This part of a battery terminal clamp grips the positive post (19.2 to 19.5 mm at the foot, taper 1 in 9, 17 mm high) and carries a bare 10 to 70 mm² cable, held down by a loose saddle. Take the post's axis and the saddle's closed underside as datums. Two M6 screws, 21 mm from the axis and 18.5 mm apart, thread into the part, pull 2.3 kN each and reach 11 mm below the saddle's underside; they should stay off a lid level with the post's foot. The saddle's groove has a 5.5 mm radius and is 0.5 mm deep in its middle, and the closed channel must be under 10 mm². Opposite the cable, 14.5 mm from the axis and 1 mm above the datum, an M8 bolt 27 mm long with a 5 mm nut pulls 3.7 kN; its 12.5 mm square head must not turn. It carries 150 A in acid mist, and 300,000 are needed a year.

The part must squeeze a cone, hold threads and conduct, all in one piece. Hot forged brass does this, and the volume pays for the dies. It is tinned against acid.

The ring is 24 mm outside and 12 mm high, slit opposite the cable so that both halves share the current. Its bore starts at 17.2 mm, which seats it 1 mm above the smallest post's top and keeps the screw tips level with the foot there, before the cable lifts them. A 10 mm² cable, pressed solid across the 7.1 mm wide groove, lifts them only (10 - 7.9) / 7.1 = 0.3 mm, which is their gap to the lid. A bore from 17.3 mm would seat the ring 0.1 x 9 = 0.9 mm lower, and the tips could press 0.6 mm into the lid. The bore's tolerance therefore lies all below 17.2 mm, as 0.03 mm more would use up the gap. On the largest post the ring stands 3.7 mm above the top and still grips 8 mm.

The jaws are 19 mm across, which leaves 3 mm of bolt past the nut. A shoulder 2.9 mm high, 0.45 mm from the head's flat, stops it turning.

The pad is 5 mm thick for the M6 threads. Its groove is 1.3 mm deep in the waist, so the channel shuts to about 8 mm². The screws bend the pad with 2.3 x 7.25 = 16.7 N m; a 3 mm keel brings that to about 190 MPa, from over 500 without it.

The part in CadQuery (millimetres):

```python
"""Body. Z is the post's axis and the cable lies toward +X; z = 0 is the ring's underside, 5 mm below the saddle's closed underside."""

from math import hypot, radians, sqrt, tan
import cadquery as cq

DRAFT = 2
EDGE_R = 0.5
RING_D, RING_H, RING_DRAFT = 24, 12, 1.5
BORE_TOP_D, BORE_TAPER = 17.2, 1 / 9  # seats 1 above the top of the smallest post, which keeps the screws off the lid; no plus tolerance
BORE_FOOT_D = BORE_TOP_D + RING_H * BORE_TAPER
LEAD_IN = 0.3  # at the foot of the bore
SHOULDER_X, SHOULDER_Y, SHOULDER_R, SHOULDER_ROOT_R = -7.8, -12.4, 0.7, 0.4
JAWS_W, SLIT_W, JAW_ROOT_R = 19, 4.5, 1.5
JAW_T = (JAWS_W - SLIT_W) / 2
BOLT_X, BOLT_Z, BOLT_HOLE_D = -14.5, RING_H / 2, 8.5
NOSE_R, NOSE_CORNER_R = 7.8, 1.5
BEVEL_X, BEVEL_ANGLE, BEVEL_DRAFT, BEVEL_R = -20.5, 16, 5, 0.4
PLUS_L, PLUS_W, PLUS_H, PLUS_DRAFT = 3.8, 1.2, 0.3, 40
PAD_X, PAD_L, PAD_W, PAD_T = 21, 32.5, 12.5, 5
NECK_W, NECK_R, ROOT_R = 14.5, 4.2, 0.8
KEEL_X, KEEL_L, KEEL_H, KEEL_R, KEEL_END = 18.5, 15, 3, 6, 55  # under the pad, backs the groove against the screws' pull
SCREW_SPACING = 18.5
SCREW_YS = (-SCREW_SPACING / 2, SCREW_SPACING / 2)
GROOVE_R, MOUTH_DEPTH, LIP_R = 5.5, 1.7, 1
PAD_GROOVE = 1.3
WAIST_L, FLARE_L, FLARE_R = 8.5, 1.5, 1.5
SCREW_D = 6


def slope(angle):
    return tan(radians(angle))


def ring_feature():
    """The ring with its jaws, and the shoulder that keeps the bolt's head from turning. It is drafted both ways from half height."""
    rise = -RING_D / 2 - SHOULDER_Y
    flank_r = (SHOULDER_X**2 + rise**2) / (2 * rise)  # runs tangent into the ring
    jaw_x = -sqrt((RING_D / 2) ** 2 - (JAWS_W / 2) ** 2)
    outline = (
        cq.Workplane("XY")
        .moveTo(SHOULDER_X, SHOULDER_Y)
        .radiusArc((0, -RING_D / 2), flank_r)
        .threePointArc((RING_D / 2, 0), (jaw_x, JAWS_W / 2))
        .lineTo(-RING_D, JAWS_W / 2)
        .lineTo(-RING_D, SLIT_W / 2)
        .lineTo(SHOULDER_X, SLIT_W / 2)
        .threePointArc((SHOULDER_X + SLIT_W / 2, 0), (SHOULDER_X, -SLIT_W / 2))
        .lineTo(-RING_D, -SLIT_W / 2)
        .lineTo(-RING_D, -JAWS_W / 2)
        .lineTo(SHOULDER_X, -JAWS_W / 2)
        .close()
    )
    plan = cq.Sketch().face(outline.val())
    for y, radius in ((SHOULDER_Y, SHOULDER_R), (-JAWS_W / 2, SHOULDER_ROOT_R), (JAWS_W / 2, JAW_ROOT_R)):
        plan = plan.vertices(cq.selectors.NearestToPointSelector((SHOULDER_X, y, 0))).fillet(radius).reset()

    nose_x = BOLT_X - sqrt(NOSE_R**2 - (RING_H / 2) ** 2)
    profile = (
        cq.Workplane("XY")
        .moveTo(nose_x, 0)
        .lineTo(RING_D, 0)
        .lineTo(RING_D, RING_H)
        .lineTo(nose_x, RING_H)
        .threePointArc((BOLT_X - NOSE_R, BOLT_Z), (nose_x, 0))
        .close()
    )
    side = cq.Sketch().face(profile.val()).vertices("<X").fillet(NOSE_CORNER_R).reset()

    return (
        cq.Workplane("XY", origin=(0, 0, BOLT_Z))
        .placeSketch(plan)
        .extrude(RING_H / 2, taper=RING_DRAFT)
        .intersect(cq.Workplane("XZ").placeSketch(side).extrude(RING_D, both=True))
        .mirror("XY", (0, 0, BOLT_Z), union=True)
    )


def bevel_feature():
    """What the round noses lose toward the slit."""
    lean = RING_H * slope(BEVEL_DRAFT)
    return (
        cq.Workplane("XZ", origin=(BEVEL_X, -SLIT_W / 2, BOLT_Z))
        .transformed(rotate=(0, -BEVEL_ANGLE, 0))
        .polyline([(0, 0), (lean, RING_H), (-RING_H, 0), (lean, -RING_H)])
        .close()
        .extrude(JAWS_W, both=True)
        .intersect(cq.Workplane("XZ").rect(6 * RING_D, 6 * RING_D).extrude(3 * RING_D))
        .mirror("XZ", union=True)
    )


def groove_feature(depth):
    """The room of a groove along X, sunk into the plane z = 0: a shallow waist between two mouths."""
    mouth = GROOVE_R + MOUTH_DEPTH - depth
    section = (
        cq.Sketch()
        .polygon(
            [
                (-PAD_W, 0),
                (PAD_W, 0),
                (PAD_W, mouth),
                (WAIST_L / 2 + FLARE_L, mouth),
                (WAIST_L / 2, GROOVE_R),
                (-WAIST_L / 2, GROOVE_R),
                (-WAIST_L / 2 - FLARE_L, mouth),
                (-PAD_W, mouth),
                (-PAD_W, 0),
            ]
        )
        .vertices("not (<X or >X)")
        .fillet(FLARE_R)
        .reset()
    )
    return (
        cq.Workplane("XZ", origin=(0, 0, GROOVE_R - depth))
        .placeSketch(section)
        .revolve(360, (0, 0, 0), (1, 0, 0))
    )


def pad_feature():
    """The cable pad with its neck and groove."""
    ear_r, ear_y = PAD_W / 2, (PAD_L - PAD_W) / 2
    # an arc blends the neck into the round ears
    blend_y = NECK_W / 2 + NECK_R
    blend_x = PAD_X - sqrt((ear_r + NECK_R) ** 2 - (blend_y - ear_y) ** 2)
    share = ear_r / (ear_r + NECK_R)
    touch_x = PAD_X + share * (blend_x - PAD_X)
    touch_y = ear_y + share * (blend_y - ear_y)
    pad = (
        cq.Workplane("XY", origin=(0, 0, PAD_T))
        .moveTo(0, -NECK_W / 2)
        .lineTo(blend_x, -NECK_W / 2)
        .tangentArcPoint((touch_x, -touch_y), relative=False)
        .tangentArcPoint((PAD_X + ear_r, -ear_y), relative=False)
        .lineTo(PAD_X + ear_r, ear_y)
        .tangentArcPoint((touch_x, touch_y), relative=False)
        .tangentArcPoint((blend_x, NECK_W / 2), relative=False)
        .lineTo(0, NECK_W / 2)
        .close()
        .extrude(-PAD_T, taper=DRAFT)
        .cut(groove_feature(PAD_GROOVE).translate((PAD_X, 0, PAD_T)))
    )
    lips = cq.selectors.BoxSelector(
        (PAD_X - PAD_W - 1, -GROOVE_R, PAD_T - 0.1), (PAD_X + PAD_W, GROOVE_R, PAD_T + 0.1)
    )
    pad = pad.edges(lips).fillet(LIP_R)
    return pad.edges(">Z").edges("<Y").fillet(EDGE_R)


def keel_feature():
    """The round keel under pad and neck."""
    foot = KEEL_L / 2 + (KEEL_R - KEEL_H) / slope(KEEL_END)
    crest = foot - KEEL_R / slope(KEEL_END)
    section = (
        cq.Sketch()
        .polygon([(-foot, 0), (foot, 0), (crest, KEEL_R), (-crest, KEEL_R), (-foot, 0)])
        .vertices(">Y")
        .fillet(LIP_R)
        .reset()
    )
    return (
        cq.Workplane("XZ", origin=(KEEL_X, 0, KEEL_R - KEEL_H))
        .placeSketch(section)
        .revolve(360, (0, 0, 0), (1, 0, 0))
        .cut(cq.Workplane("XY").box(2 * PAD_L, PAD_L, PAD_L, centered=(True, True, False)))
    )


def is_neck_root(edge):
    """Whether an edge lies where the neck meets the ring."""
    return all(
        p.x > RING_D / 3 and p.z < PAD_T + 0.1 and hypot(p.x, p.y) < RING_D / 2 + 0.01
        for p in (edge.startPoint(), edge.endPoint())
    )


def body_form():
    """The body without its bore and holes."""
    form = ring_feature().union(pad_feature())
    form = form.edges().filter(is_neck_root).fillet(ROOT_R)
    form = form.edges("(>Z or <Z) and |X").fillet(EDGE_R)

    form = form.cut(bevel_feature())
    form = (
        form.faces("%PLANE")
        .filter(lambda f: f.Center().x < BEVEL_X + 1)
        .edges()
        .filter(lambda e: abs(e.Center().z - BOLT_Z) > 0.01)  # all but the ridge at half height
        .fillet(BEVEL_R)
    )

    form = form.union(keel_feature())
    underside = form.faces("|Z").faces("<Z").val()
    keel_root = [edge for wire in underside.innerWires() for edge in wire.Edges()]
    form = form.newObject(keel_root).fillet(ROOT_R)

    # raised polarity sign
    plus = cq.Sketch().rect(PLUS_L, PLUS_W).rect(PLUS_W, PLUS_L).clean()
    return form.union(
        cq.Workplane("XY", origin=(BOLT_X, (SLIT_W + JAW_T) / 2, RING_H))
        .placeSketch(plus)
        .extrude(PLUS_H, taper=PLUS_DRAFT)
    )


bolt_hole = (
    cq.Workplane("XZ", origin=(BOLT_X, 0, BOLT_Z))
    .circle(BOLT_HOLE_D / 2)
    .extrude(RING_D, both=True)
)
screw_holes = (
    cq.Workplane("XY")
    .pushPoints([(PAD_X, y) for y in SCREW_YS])
    .circle(SCREW_D / 2)  # tapped M6 right through
    .extrude(RING_H, both=True)
)

body = (
    body_form()
    .cut(cq.Workplane(obj=cq.Solid.makeCone(BORE_FOOT_D / 2, BORE_TOP_D / 2, RING_H)))
    .cut(cq.Workplane(obj=cq.Solid.makeCone(BORE_FOOT_D / 2 + LEAD_IN, BORE_FOOT_D / 2 - LEAD_IN, 2 * LEAD_IN)))
    .cut(bolt_hole)
    .cut(screw_holes)
)

result = body
```
